We need the shaft for an undriven cart wheel; it turns with the wheel. All positions are from the wheel's middle, inboard negative.

- Hub: 75 mm bore, 100 mm long, from -50 to +50, keyed 20 x 12 x 80, pushed on from outboard.
- Two spherical roller bearings, 70 mm bore, 31 mm wide, from 79 to 110 on each side, each held by an M70 x 2 nut 12 mm thick and its 1.5 mm tab washer.
- Inboard lip seal for an 80 mm track, between -75 and -65.
- Outboard, a loose sleeve with a 70.1 mm bore fills the space from hub to bearing and carries that side's seal.

The wheel brings 40 kN down and 11 kN sideways at 150 mm radius. Covers leave room to 128 mm each way. 200 a year.

Bending rules. Each bearing takes 20 kN, and the side thrust adds 11 x 150/189 = 8.7 kN to one of them. At 94.5 mm that makes 2.7 kN m under the hub. The 75 mm seat, less its 7.5 mm deep keyseat, sees about 75 MPa, turning over at every revolution. I take heat-treated 42CrMo4, turned from bar and ground on the seats.

Everything outboard slides on from one end, so the diameters fall that way: an 88 mm shoulder for the hub, 75.06 mm for its press fit, then 70.02 mm for the bearing. The hub passes the bearing seat without scraping it. Its seat stops 1 mm short of the hub's end, so the sleeve clamps the hub and not the step.

Inboard, the shaft itself has the 80 mm seal track, and its end face locates the bearing. Both ends have a thread undercut and a milled slot for the washer's tab. The shaft is 250 mm long.

CAD program (build123d, mm):

```python
"""Idler shaft."""

from build123d import *

HUB_L = 100
HUB_BORE = 75
WHEEL_BEARING = (70, 125, 31)  # 22214: bore, outside, width
WHEEL_SEAL = (80, 100, 10)
WHEEL_KEY = (20, 12, 80, 7.5, 4.9)
HOUSING_SHOULDER = 15
OUTER_HOUSING = 64
BEARING_Z = OUTER_HOUSING + HOUSING_SHOULDER
NUT_Z = BEARING_Z + WHEEL_BEARING[2]
TAB_SLOT, TAB_SLOT_Z = (10, 8, 28, 4, 0), NUT_Z + 8  # for the lock washer's inner tab, cut like a keyseat
SHAFT_END, SHOULDER_D, SHOULDER_Z = 125, 88, 58
JOURNAL = WHEEL_BEARING[0] + 0.02  # k6
SHAFT_MIDDLE = [(70, -NUT_Z + 1), (67, -NUT_Z + 5, "groove"), (JOURNAL, -BEARING_Z), (WHEEL_SEAL[0], -SHOULDER_Z), (SHOULDER_D, -HUB_L / 2),
                (HUB_BORE + 0.06, HUB_L / 2 - 1), (JOURNAL, NUT_Z - 5), (67, NUT_Z - 1, "groove"), (70, SHAFT_END)]
IDLER_SHAFT = [-SHAFT_END, *SHAFT_MIDDLE]
IDLER_KEYS = [(TAB_SLOT, WHEEL_BEARING[0], -TAB_SLOT_Z), (TAB_SLOT, WHEEL_BEARING[0], TAB_SLOT_Z), (WHEEL_KEY, HUB_BORE, 0)]


def stepped(outline, edge=1.0, inside=False, stock=None, open_ends=(True, True)):
    """(radius, z) along a turned outline, its free edges chamfered. stock: {diameter: extra metal a side}."""
    start, *steps = outline
    sign, points = -1 if inside else 1, []
    for k, (d, to, *kind) in enumerate(steps):
        if kind == ["cone"]:  # it rises from d to its larger neighbour
            way = 1 if k + 1 < len(steps) and steps[k + 1][0] > d else -1
            (tip, root), wide = (start, to)[::way], steps[k + way][0]
            extra = (stock or {}).get(wide, 0)
            points += [(d / 2, tip), *[(wide / 2 + extra, root + (root - tip) * 2 * extra / (wide - d))] * bool(extra)][::way]
            start = to
            continue
        extra = (stock or {}).get(d, 0)
        r = d / 2 + sign * extra
        for z, way, j in ((start, 1, k - 1), (to, -1, k + 1)):
            if 0 <= j < len(steps):
                drop = sign * (d - steps[j][0]) / 2
                size = min(edge, drop / 2) if drop > 1.2 and len(steps[j]) == 2 else 0
            else:
                size = edge * open_ends[j > 0]
            size += extra * bool(size)
            points += [(r - sign * size, z), (r, z + way * size)][::way] if size else [(r, z)]
        start = to
    return points


def section(outline, edge=1.0, **how):
    """Half the section of a turned outline, from the axis out."""
    points = stepped(outline, edge, **how)
    with BuildSketch(Plane.XZ) as half:
        Polygon((0, points[0][1]), *points, (0, points[-1][1]), align=None)
    return half.sketch


def keyseat(key, d, z, side=1):
    """The floor of a shaft's keyseat, which looks along x."""
    with BuildSketch(Plane((side * (d / 2 - key[3]), 0, z), (0, 0, 1), (side, 0, 0))) as floor:
        SlotOverall(key[2], key[0])
    return floor.sketch


with BuildPart() as shaft:
    revolve(section(IDLER_SHAFT), Axis.Z)
    for key, d, z in IDLER_KEYS:
        extrude(keyseat(key, d, z), key[1], mode=Mode.SUBTRACT)

result = shaft.part
```
